The top half of a camera head's barrel-shaped cover. Datum: where optical axis x (rear positive) and tilt axis y (toward the arm) cross; z is up.
- Contents reach 36.4 mm from the optical axis, but only 34.9 mm where x is below −33 or above 32.5. Parts within a radius of 27.1 about the tilt axis reach y 36, and a hub of radius 18 runs on into the arm.
- Arm: a fixed face at y 42.8, about 62 mm across. The cover turns before it without touching, and hides the joint.
- Lower half: 78.4 mm across, with a collar 61.8 mm across about the tilt axis; its edge is at z −0.15. A rebate inside its wall, 1.2 wide, has its floor at z −1.3.
- End caps, 78.4 mm across, push on up to x −36.2 and 34.6. Their bore is 75.2 mm, with beads 0.7 high lying 0.3 to 1.7 mm beyond those planes, and a 3 mm key at the top from 2 mm on.
- It must lift off for repair without tools once the caps are off.
- Visible part, indoors; 3,000 a year.

A visible half barrel with snap details at both ends is a job for injection moulding. ABS takes silver paint well and is tough enough for a cover that carries no load.

The shell is 78.4 mm across with a 2.3 mm wall, which leaves 0.5 mm round the contents. A collar of 30.9 mm radius grows out of it toward the arm. Its end slopes inward and comes within about 0.6 mm of the arm's face, so the joint shows only as a narrow groove.

There are no screws. At each end the shell steps down to a half ring of 37.5 mm radius, 3.3 mm long, with a groove 0.65 mm deep for the beads. The two caps then hold both halves together. A 3.2 mm notch at the top takes each cap's key.

Along the seam, 1.1 mm tongues reach down into the lower half's rebate and land on its floor. That sets an even 0.3 mm seam and stops the edges from sliding past each other.

CAD program (CadQuery, mm):

```python
"""Upper shell."""

import math

import cadquery as cq

SEAM = 0.3  # the line between two covers
BARREL_R, BARREL_X, BARREL_WALL = 39.2, (-36.2, 34.6), 2.3
SPIGOT_R = 37.5
SPIGOT_IN_R = 35.6
SPIGOT_L = 3.3
BEAD = 0.65
COLLAR_R, COLLAR_Y, COLLAR_NECK, COLLAR_BLEND = 30.9, 40.9, (28.6, 42), 1
COLLAR_ROUND = 0.6
LIP_T, LIP_H = 1.1, 1.3  # the upper shell's tongue


def about_y(profile):
    """Revolves a closed profile of (radius, y) about the tilt axis."""
    return profile.revolve(360, (0, 0, 0), (0, 1, 0))


def about_x(*corners):
    """Revolves an outline of (x, radius) about the optical axis."""
    return cq.Workplane("XY").polyline(corners).close().revolve(360, (0, 0, 0), (1, 0, 0))


def block(x, y, z):
    return cq.Workplane("XY", origin=(min(x), min(y), min(z))).box(
        abs(x[1] - x[0]), abs(y[1] - y[0]), abs(z[1] - z[0]), centered=False
    )


def spigot(x, way):
    """An end of the barrel as (x, radius), from its shoulder outward: the groove for the cap's beads, a land and a lead-in."""
    along = [
        (0, BARREL_R),
        (0.26, SPIGOT_R - BEAD),
        (1.05, SPIGOT_R - BEAD),
        (1.05 + BEAD, SPIGOT_R),
        (1.95, SPIGOT_R),
        (SPIGOT_L - 0.18, SPIGOT_R - 0.7),
        (SPIGOT_L, SPIGOT_IN_R - 0.4),
    ]
    return [(x + way * u, r) for u, r in along]


def barrel_skin():
    front, rear = BARREL_X
    neck_r, neck_y = COLLAR_NECK
    barrel = about_x(
        (front - SPIGOT_L, 0), *spigot(front, -1)[::-1], *spigot(rear, 1), (rear + SPIGOT_L, 0)
    )

    # the collar's rounded shoulder runs tangent from its side into the slope to the neck
    turn = math.atan2(COLLAR_R - neck_r, neck_y - COLLAR_Y)
    reach = COLLAR_ROUND * math.tan(turn / 2)
    collar = about_y(
        cq.Workplane("ZY")
        .moveTo(0, 0)
        .lineTo(COLLAR_R, 0)
        .lineTo(COLLAR_R, COLLAR_Y - reach)
        .tangentArcPoint(
            (COLLAR_R - reach * math.sin(turn), COLLAR_Y + reach * math.cos(turn)), relative=False
        )
        .lineTo(neck_r, neck_y)
        .lineTo(neck_r - 2, neck_y + 0.24)
        .lineTo(0, neck_y + 0.24)
        .close()
    )

    skin = barrel.union(collar).edges("%BSPLINE").fillet(COLLAR_BLEND)
    # a flat for each shell's gate
    return skin.union(block((-4, 4), (neck_y - 0.5, neck_y + 0.2), (0.6 - neck_r, neck_r - 0.6)))


def barrel_room():
    (front, rear), r = BARREL_X, BARREL_R - BARREL_WALL
    barrel = about_x(
        (front - 6, 0),
        (front - 6, SPIGOT_IN_R),
        (front + 0.8, SPIGOT_IN_R - 0.2),
        (front + 2.5, r),
        (rear - 2, r),
        (rear - 0.6, SPIGOT_IN_R - 0.2),
        (rear + 6, SPIGOT_IN_R),
        (rear + 6, 0),
    )
    collar = about_y(
        cq.Workplane("ZY")
        .polyline(
            [
                (0, 0),
                (COLLAR_R - BARREL_WALL, 0),
                (COLLAR_R - BARREL_WALL, COLLAR_Y - 1.4),
                (COLLAR_NECK[0] - 1.6, COLLAR_Y - 0.5),
                (COLLAR_NECK[0] - 1.6, COLLAR_Y + 3),
                (0, COLLAR_Y + 3),
            ]
        )
        .close()
    )
    return barrel.union(collar)


def tongues(top):
    """Where the upper shell reaches into the lower one: along the barrel's seam and on both sides of the collar."""
    barrel, collar = BARREL_R - BARREL_WALL, COLLAR_R - BARREL_WALL
    lips = block((BARREL_X[0] + 4, BARREL_X[1] - 4), (-barrel - LIP_T, -barrel), (-LIP_H, top))
    for side in (-1, 1):
        lips = lips.union(
            block(
                (side * collar, side * (collar + LIP_T)),
                (barrel + 0.05, COLLAR_Y - 2),
                (-LIP_H, top),
            )
        )
    return lips


def half_shell():
    upper = block((-60, 60), (-60, 60), (SEAM / 2, 60))
    return barrel_skin().cut(barrel_room()).intersect(upper)


KEY_W = 3  # a key in each cap enters a notch in the upper shell


def key_notches():
    notches = cq.Workplane("XY")
    for x, way in zip(BARREL_X, (-1, 1)):
        notches = notches.add(
            block(
                (x + way * 1.8, x + way * 5),
                (-KEY_W / 2 - 0.1, KEY_W / 2 + 0.1),
                (SPIGOT_IN_R - 1, BARREL_R),
            )
        )
    return notches.combine()


result = half_shell().union(tongues(SEAM / 2)).cut(key_notches())
```
